After a trip, the handle of a miniature circuit breaker must swing back to off by itself; this spring turns it, with about 10 N mm at off and 16 N mm at the end of the 80 degree swing to on, for 4,000 indoor operations. It sits round a fixed 5 mm post on the handle's axis, with 7.2 mm of room across, between a floor and the drum's web 5.3 mm above it. With x to the rear and y up from that axis, one end rests on top of a fixed 1.6 mm peg at (6.5, -4.0) that stands 2.6 mm above the floor, and the other pushes outward on a flat under the web, 3.25 mm from the axis, which lies square to a bearing of 150 degrees at off and 70 degrees at on and ends at the drum's 6 mm radius; 1,000,000 are needed a year.

Two torques 80 degrees apart fix the rate, and the post and the room round it fix the diameter. I coil it from 0.5 mm spring steel wire, with 7 turns on a mean diameter of 6.18 mm and the two legs pointing opposite ways. Fitted at off, as the program draws it, it has 7.33 turns on a mean diameter of 5.9 mm: 206,000 x 0.5⁴ / (64 x 5.9 x 7.33) = 4.7 N mm per radian. Fitted 120 degrees from its free shape it gives 9.7 N mm, and at on, after 200 degrees, 16.2 N mm. The wire then sees 32 x 16.2 / (π x 0.5³) = 1,320 MPa, which only spring wire stands.

The handle winds the coil up, so its inside shrinks from 5.4 to about 5.2 mm and still runs free on the post. The pitch of 0.6 mm leaves 0.1 mm between turns, and the coil is 4.9 mm tall in its 5.3 mm of room. The 7.5 mm leg passes the peg's centre by 1 mm. The 4.8 mm leg ends 5.6 mm from the axis, inside the drum.

The part in FreeCAD (millimetres):

```python
"""Handle spring, drawn as fitted at off, not as coiled: free, it has 7 turns on a mean diameter of 6.18 mm.

The origin is on the handle's axis, level with the lower leg's centre line, 0.35 mm above the floor.
"""

import FreeCAD as App
import Part
from FreeCAD import Vector
from math import acos, atan2, cos, degrees, dist, radians, sin


def polar(centre, radius, angle):
    return centre[0] + radius * cos(radians(angle)), centre[1] + radius * sin(radians(angle))


def bearing(start, end):
    return degrees(atan2(end[1] - start[1], end[0] - start[0]))


AXLE = (-63.8, -8.6)
SWING = 80
RIM_ANGLE = 110
SPRING_POST = (-57.3, -12.6)
PEG_D = 1.6


def arc_middle(start, tangent, end):
    """The middle of the arc that leaves start along the unit tangent and reaches end."""
    chord = end - start
    middle = tangent + chord / chord.Length
    return start + middle * (chord.Length / middle.dot(middle))


def wound(wire, radius, pitch, start, angle, legs):
    """A left-hand winding up Z from the bearing start, with a straight leg at each end."""
    rise, end = pitch * angle / 360, start - angle
    helix = Part.makeHelix(pitch, rise, radius, 0, True)
    helix.rotate(Vector(0, 0, 0), Vector(0, 0, 1), start)
    turns = helix.Edges[0]
    bottom, top = turns.valueAt(turns.FirstParameter), turns.valueAt(turns.LastParameter)

    tip = Vector(*polar(polar((0, 0), radius, start), legs[0], start + 90), 0)
    middle = arc_middle(bottom, turns.tangentAt(turns.FirstParameter) * -1, tip)
    lead = Part.Arc(tip, middle, bottom).toShape()

    tail_tip = Vector(*polar(polar((0, 0), radius, end), legs[1], end - 90), rise)
    middle = arc_middle(top, turns.tangentAt(turns.LastParameter), tail_tip)
    tail = Part.Arc(top, middle, tail_tip).toShape()

    path = Part.Wire([lead, turns, tail])
    section = Part.Wire(Part.Circle(tip, lead.tangentAt(lead.FirstParameter), wire / 2).toShape())
    return path.makePipeShell([section], True, True)


def leg_angle(centre, peg, radius, wire, side):
    """Where a torsion spring's leg leaves its coil to lie on a peg."""
    return bearing(centre, peg) + side * degrees(acos((radius + (wire + PEG_D) / 2) / dist(centre, peg)))


def torsion(centre, anchor, wire, radius, pitch, turns, end, legs):
    start = leg_angle(centre, anchor, radius, wire, -1)
    return dict(wire=wire, radius=radius, pitch=pitch, start=start, angle=360 * turns + (start - end) % 360, legs=legs)


HANDLE_SPRING = torsion(AXLE, SPRING_POST, 0.5, 2.95, 0.6, 7, RIM_ANGLE + SWING / 2, (7.5, 4.8))

result = wound(**HANDLE_SPRING)
Part.show(result)
```
